- Twelve a year. The part holds a 2 mm motor deck 18 mm above a 2 mm floor plate, in the body of a small walking robot.
- Two of them carry one deck, and they alone locate it.
- Both sheets have a reamed hole of 4.6 mm for the part, in line with each other.
- M3 x 6 screws come from the outer face of each sheet.
- A motor case on the deck begins 4 mm from the part's axis.
- When the deck's two motors stall in the same sense, the top is pushed sideways with about 48 N.
- Indoors and dry.

A plain spacer would leave the deck free to shift by the play of its screws, and the motors' gear centres would shift with it. So each end has a spigot of 4.56 mm that fits the reamed 4.6 mm holes. It is 1.8 mm long in a 2 mm sheet, so the screw's head clamps the sheet and not the spigot.

The body is 6 mm round and 18 mm between its shoulders. The side load gives 48 × 18 = 864 N mm at the foot. The shoulder bears on a ring 6 mm outside and 4.6 mm inside, with an area of 11.7 mm² and a section modulus of 13.9 mm³. To keep its edge from lifting, the screw must pull with 864 × 11.7 / 13.9, about 730 N, which an M3 does easily: tightened to 1 N m, it pulls with about 1.7 kN.

It is turned from drawn 6061-T6 bar. Each end is tapped 7 mm deep and drilled 8.5, so the 6 mm screw never bottoms. Between the two drillings 4.6 mm stays solid.

CAD program (CadQuery, mm):

```python
"""Deck post."""

import cadquery as cq

LEAD_IN = 0.3
SLIP = 0.02
PITCH = {2: 0.4, 2.5: 0.45, 3: 0.5, 4: 0.7}
LONG_TAP = (7, 8.5)  # tapped and drilled, where a screw goes in with its whole length
POST_D, SPIGOT_HOLE, SPIGOT_L = 6, 4.6, 1.8  # the posts' spigots stand in reamed holes, and set plates and decks to each other
SPIGOT_D = SPIGOT_HOLE - 2 * SLIP
DECK_POST_H = 18


def tapped(piece, face, size, depth, drilled):
    """A blind tapped hole that runs into the piece from the middle of an end face."""
    return piece.faces(face).workplane(origin=(0, 0, 0)).cboreHole(size - PITCH[size], size, depth, drilled)


length = DECK_POST_H

spigots = (
    cq.Workplane("XY", origin=(0, 0, -SPIGOT_L))
    .circle(SPIGOT_D / 2)
    .extrude(length + 2 * SPIGOT_L)
    .faces("<Z or >Z")
    .edges()
    .chamfer(LEAD_IN)
)
piece = cq.Workplane("XY").circle(POST_D / 2).extrude(length).union(spigots)
for end in (">Z", "<Z"):
    piece = tapped(piece, end, 3, *LONG_TAP)

result = piece
```
